Where a heavy lead leaves a hand-held plug, it bends at the same spot thousands of times. This part spreads that bend.

Datum: the outer face of the handle's end cap, on the lead's axis.

- The lead is 20 mm across. The part is threaded on it before the plug is built.
- The end cap is 2 mm thick with a 25.4 mm hole. This part's sleeve is pushed through the hole first, and the two are threaded on the lead together. The cap then closes on the handle after this part, from outside.
- The handle's end face lies 6.5 mm inside the datum.
- Up to 40 N of hanging lead pulls sideways in any direction. Ribs in the handle take the pull along the lead.
- Outdoors, from frost to 50 °C, dragged over concrete.
- 20,000 a year.

The part must flex in the cold and resist scraping, so it is moulded in TPU.

A flange 28 mm across and 4.5 mm thick fills the space between the handle's end and the cap. The cap's 25.4 mm hole holds it by 1.3 mm all round, without glue or a screw. Five of the seven ribs are wider than that hole, the first by 2.6 mm, so the sleeve must be pulled through the cap while its bore is still empty and can close in. With the lead inside, there is no room for that.

Outside, a sleeve runs 48 mm along the lead. Its wall between the ribs thins from about 1.8 mm at the cap to 1.2 mm halfway, so stiffness falls off gradually over that half. Beyond it the outside stays at 23 mm while the bore narrows, so the wall grows back to 1.3 mm and the bare sleeve gets about 9% stiffer toward its end. Seven ribs, shrinking from 28 to 24.4 mm across, stand 2.5 mm apart. The gaps let the sleeve bend, and the ribs take the scraping.

The bore narrows from 21 to 20.4 mm, so it slides over the lead and a core can be drawn from the wide end. The ribs are square to the axis, which lets two mould halves open sideways.

CAD program (CadQuery, mm):

```python
"""Bend relief. Its flange lies between the handle's end and the cap."""

import cadquery as cq

CABLE = 20
SPIGOT_END = 107.5
CAP_END = 114
CAP_WALL = 2
RELIEF_L = 48


def turned(*profile):
    """A solid of revolution about z from (diameter, z) corners."""
    return (
        cq.Workplane("XZ")
        .polyline([(d / 2, z) for d, z in profile])
        .close()
        .revolve(360, (0, 0, 0), (0, 1, 0))
    )


ribs = [p for k in range(7) for z, d in [(1 + 6.5 * k, 28 - 0.6 * k)] for p in ((d - 3, z), (d, z + 0.3), (d - 0.3, z + 3.7), (max(d - 3.5, 23), z + 4))]
flange = SPIGOT_END - CAP_END

result = turned((CABLE + 1, flange), (28, flange), (28, -CAP_WALL), (25, -CAP_WALL), *[(max(d, 23), z) for d, z in ribs], (23, RELIEF_L), (CABLE + 0.4, RELIEF_L))
```
